We need the tube that a technician puts into a fibre port. It covers a turning spindle and takes the 20 N push on its front end. x runs rearward from the capped pen's front.

- Port: SC adapter mouth, 9.0 x 7.4 mm; neighbouring plugs leave gaps of 9 mm. The end face is at x = 14.5.
- Inside: a 2.43 mm head passes through the end. Its 3.3 mm collar, at x = 18.5 to 19.7, moves back 3.2 mm. A 3.4 mm spring lies behind it, up to x = 38.7. Then comes a shaft with journals of 4.5 mm at the front and 5.0 mm at x = 94 to 99. The shaft's 8 mm barrel starts at x = 99.3 and bears forward on the tube.
- Housing: 7.4 mm guide at x = 51.5 to 54, through which the tube slides.
- Carrier: round seat 7.15 mm, from x = 95; pocket 11.6 mm wide at x = 96.1 to 97.8, with a web behind it, open toward the housing; two ribs on its front wall, 9 mm apart, reach back to x = 96.35 and press on what lies in it.

Make 200,000 a year.

The port sets the front and the spindle sets the rear, so the tube steps from 5.5 to 7.2 mm between x = 29 and 32.5. The front clears the 7.4 mm side of the mouth by 0.95 mm on each side.

It is an ABS injection moulding that lies in the parting on two core pins. The outside is parallel, for sliding; the long rear bore tapers from 5.3 mm by 0.24 degrees a side, so that its pin draws.

The end bore leaves 0.1 mm a side round the head, and the chamber behind it 0.15 mm round the collar. The thinnest ring in front is about π(2.75² - 1.9²) = 12 mm², so 20 N gives under 2 MPa.

A 1.5 mm flange, 10.6 mm wide, passes the push to the carrier's web. It reaches out on the open side, where the housing backs it. The square rear end, at x = 99.1, is the barrel's bearing face.

CAD program (FreeCAD, mm):

```python
"""Nozzle."""

import FreeCAD as App
import Part
from FreeCAD import Vector
from math import atan2, cos, radians, sin, tan

DRAFT = 0.5
CORE_DRAFT = 0.25
NOZZLE_X, NOZZLE_END_D, NOZZLE_D, STEP_X = 14.5, 5.5, 7.2, (29, 32.5)
NOZZLE_BORE, NOZZLE_REAR_X, FLANGE_X, FLANGE_H = 5.3, 99.1, (96.3, 97.8), 10.6
TIP_D = 2.43
HEAD_COLLAR_X = (18.5, 19.7)
HEAD_COLLAR_D = 3.3
SHAFT_X = 38.7
CASE = 6.75
STEP_R = 4


def lean(height, draft=DRAFT):
    return height * tan(radians(draft))


def flange_section(y):
    inset = lean(abs(y))
    x1, x2 = FLANGE_X[0] + inset, FLANGE_X[1] - inset
    z = FLANGE_H / 2 - inset
    return Part.makePolygon([
        Vector(x1, y, -z),
        Vector(x2, y, -z),
        Vector(x2, y, z),
        Vector(x1, y, z),
        Vector(x1, y, -z),
    ])


end, tube, bore = NOZZLE_END_D / 2, NOZZLE_D / 2, NOZZLE_BORE / 2
guide, chamber, shoulder = TIP_D / 2 + 0.1, HEAD_COLLAR_D / 2 + 0.15, HEAD_COLLAR_X[0] - 0.5  # bores for the head and its collar

# flange, which is pressed into the carrier and bears on the housing on the open side
upper, lower = [
    Part.makeLoft([flange_section(0), flange_section(y)], True)
    for y in (FLANGE_H / 2 - 0.3, -CASE)
]
flange_w = FLANGE_X[1] - FLANGE_X[0]
flange = upper.fuse(lower).cut(
    Part.makeCylinder(tube - 0.3, flange_w + 2, Vector(FLANGE_X[0] - 1, 0, 0), Vector(1, 0, 0))
)

# step between the two outer diameters, rounded at both ends
slope = atan2(tube - end, STEP_X[1] - STEP_X[0])
setback = STEP_R * tan(slope / 2)
dx, dy = setback * cos(slope), setback * sin(slope)
mid_x, mid_y = STEP_R * sin(slope / 2), STEP_R * (1 - cos(slope / 2))

step_start = Vector(STEP_X[0] - setback, end, 0)
slope_start = Vector(STEP_X[0] + dx, end + dy, 0)
slope_end = Vector(STEP_X[1] - dx, tube - dy, 0)
step_end = Vector(STEP_X[1] + setback, tube, 0)

front = Part.makePolygon([
    Vector(NOZZLE_X, guide + 0.03, 0),
    Vector(NOZZLE_X, end - 0.3, 0),
    Vector(NOZZLE_X + 0.3, end, 0),
    step_start,
])
step = [
    Part.Arc(step_start, step_start + Vector(mid_x, mid_y, 0), slope_start).toShape(),
    Part.LineSegment(slope_start, slope_end).toShape(),
    Part.Arc(slope_end, step_end - Vector(mid_x, mid_y, 0), step_end).toShape(),
]
rear = Part.makePolygon([
    step_end,
    Vector(NOZZLE_REAR_X, tube, 0),
    Vector(NOZZLE_REAR_X, bore, 0),
    Vector(STEP_X[1] + 3, bore - lean(NOZZLE_REAR_X - SHAFT_X, CORE_DRAFT), 0),
    Vector(STEP_X[1] + 0.5, chamber + 0.1, 0),
    Vector(shoulder, chamber, 0),
    Vector(shoulder, guide, 0),
    Vector(NOZZLE_X, guide + 0.03, 0),
])
section = Part.Face(Part.Wire(front.Edges + step + rear.Edges))
nozzle = section.revolve(Vector(0, 0, 0), Vector(1, 0, 0), 360)

result = nozzle.fuse(flange).removeSplitter()
Part.show(result)
```
